Solvent bottles stand on the roof of a bench chromatography instrument, in a tub that keeps their spills and lifts off to be wiped; 800 a year. From the middle between two M4 studs on the roof, 304 mm apart and 10.5 mm high, the roof reaches 171 mm to each side and 307 mm back, and 32 mm in front of the studs stands a screen that leans back 21 degrees until, 55 mm above the roof, it is 11 mm in front of them; from there it slopes forward, and it ends 77 mm above the roof. The tub takes four 2 L bottles, 136 mm across and 30 N each, or four 5 L bottles, 182 mm across; it must carry 280 N, hold 4 L of water, alcohols, heptane or ethyl acetate around the 2 L bottles, and seat a leak sensor, 26 mm across, that clips to a 3 mm peg 19 mm from its middle.

Two 5 L bottles side by side need 364 mm, more than the roof's 342. So the tub is 346 mm wide at its corners and bulges to 390 between them, 24 mm past the roof on each side. Two rows need 364 mm as well, so it is 378 mm deep and stands 61 mm out behind the roof. The middles of the rear bottles stay over the roof, by 34 mm for 5 L bottles and at least 11 mm for 2 L ones, so their weight does not tip the tub.

PP stands spills of these solvents, and injection moulding gives the peg and hollow bosses that a vacuum-formed tray would lack. Walls and floor are 3 mm, with 0.55 degrees of draft.

The floor measures about 1,370 cm². Less four bottles of 145 cm² each, 790 cm² remain, so 4 L stands 51 mm deep. The rim is 104 mm high, with a shallow notch, 5 mm deep, in front.

Round bottles leave the corners free. Three corners have ledges 19 mm high, hollow underneath; in the front two, bosses slip over the studs, so the floor needs no holes and the tub lifts off without tools: 11 mm up to clear the studs, back past the leaning screen, then up. The fourth corner stays at floor level for the leak sensor and its peg. Four 5 L bottles hold 196 N of water. Their glass, scaled up from the 2 L bottles, adds about 19 N each, which makes 272 N, or about 280 N with caps and sensors. That load is to be tested, with the rear bottles against the back wall.

CAD program (build123d, mm):

```python
"""Tub. The origin is the middle of its underside, on the roof, 179 mm behind the middle between the studs; y runs to the back."""

from build123d import *

CUT, KEEP = Mode.SUBTRACT, Mode.INTERSECT
SHELL = 3
TUB_W, TUB_BULGE, TUB_D, TUB_H, LEDGE_Z, TUB_DRAFT = 346, 390, 378, 104, 19, 0.55  # for four 5 L bottles, 182 across (ISO 4796-1)
TUB_BOSSES, LEAK_PEG = [(-152, -179), (152, -179)], 19
TUB_LEAK = Location((-154.5, 170.5, SHELL), (0, 0, 15))


def rods(places, d, start, end, mode=Mode.ADD):
    with Locations(*[p * Pos(0, 0, (start + end) / 2) for p in places]):
        Cylinder(d / 2, abs(end - start), mode=mode)


def prism(plane, points, start, end, mode=Mode.ADD):
    """An outline of (u, v) or (u, v, corner radius), extruded along the plane's normal."""
    extrude(plane.offset(start) * outline(points), end - start, dir=plane.z_dir, mode=mode)


def outline(points):
    with BuildSketch() as sketch:
        with BuildLine():
            Polyline([p[:2] for p in points], close=True)
        make_face()
        for u, v, r in (p for p in points if len(p) == 3):
            fillet(sketch.vertices().sort_by_distance((u, v, 0))[0], r)
    return sketch.sketch


def rounded(w, h, r, at=(0, 0)):
    with BuildSketch() as sketch, Locations(at):
        RectangleRounded(w, h, r) if r else Rectangle(w, h)
    return sketch.sketch


def drafted(sketch, z0, z1, draft):
    """A sketch drawn from z0 to z1, narrowing on its way."""
    body = extrude(sketch, abs(z1 - z0), taper=draft, mode=Mode.PRIVATE)
    return Pos(0, 0, z0) * (body if z1 > z0 else body.mirror(Plane.XY))


def tub_plan(inset):
    with BuildSketch() as plan:
        RectangleRounded(TUB_W - 2 * inset, TUB_D - 2 * inset, 12 - inset)
        add(rounded(TUB_W - 2 * inset, 20, 4 - inset / 2, (0, 10 + inset - TUB_D / 2)))  # the front corners run on into the cheeks
        RectangleRounded(TUB_BULGE - 2 * inset, TUB_D - 2 - 2 * inset, 96 - inset)
        fillet(plan.vertices().filter_by(lambda v: abs(abs(v.X) - TUB_W / 2 + inset) < 0.01 and abs(v.Y) < 160 - inset), 20 + inset)
    return plan.sketch


TUB_NOTCH = [(-118, TUB_H - 5), (118, TUB_H - 5), (126, TUB_H + 1), (-126, TUB_H + 1)]
CHEEK, CHEEK_X = [(-206.5, 0), (-179, 0), (-179, TUB_H - 1.2), (-186.5, TUB_H - 1.2), (-187, 50)], 171  # they reach to the screen's back
LEDGE_AT, LEDGE_R = (97.5, 92.5), 94

x, y = 132, 161  # where the hollows under the corner ledges begin
with BuildSketch() as ledges:
    Rectangle(TUB_W, TUB_D)
    RectangleRounded(*[2 * (c + LEDGE_R) for c in LEDGE_AT], LEDGE_R, mode=CUT)
    Rectangle(2 * (x - 2.5), TUB_D, mode=CUT)
    Rectangle(TUB_W, 2 * (y - 2.5), mode=CUT)
    add(rounded(50, 40, 4, (-151, 176)), mode=CUT)  # the leak sensor's pocket
hollows = []
for r in (8, 2):
    with BuildSketch() as corner:
        add(outline([(x, y), (168.8, y), (168.8, 184.8, r), (x, 184.8)]))
        with Locations(LEDGE_AT):
            Circle(LEDGE_R + SHELL, mode=CUT)
    hollows.append(drafted(corner.sketch, 0, LEDGE_Z - SHELL, 1))
rear, front = hollows
with BuildPart() as basin:
    add(drafted(tub_plan(SHELL), TUB_H, SHELL, TUB_DRAFT))
    add([drafted(face, SHELL, LEDGE_Z, 1) for face in ledges.faces()], mode=CUT)
with BuildPart() as cheeks:
    add([drafted(rounded(3.8, 40, 0, (s * CHEEK_X, -195)), TUB_H, 0, TUB_DRAFT) for s in (-1, 1)])
    prism(Plane.YZ, CHEEK, -TUB_W, TUB_W, KEEP)
with BuildPart() as part:
    add(drafted(tub_plan(0), TUB_H, 0, TUB_DRAFT))
    fillet(part.edges().group_by(Axis.Z)[-1], 1.2)
    add(cheeks.part)
    add([basin.part, rear, front.mirror(Plane.XZ), Rot(0, 0, 180) * front], mode=CUT)
    prism(Plane.XZ, TUB_NOTCH, 150, 200, CUT)
    with Locations(*[(*p, (LEDGE_Z - SHELL) / 2) for p in TUB_BOSSES]):
        Cone(3.5, 3.7, LEDGE_Z - SHELL)
        Cone(2.4, 2.2, LEDGE_Z - SHELL, mode=CUT)
    rods([TUB_LEAK * Pos(LEAK_PEG, 0)], 3, 0, 6)

result = part.part
```
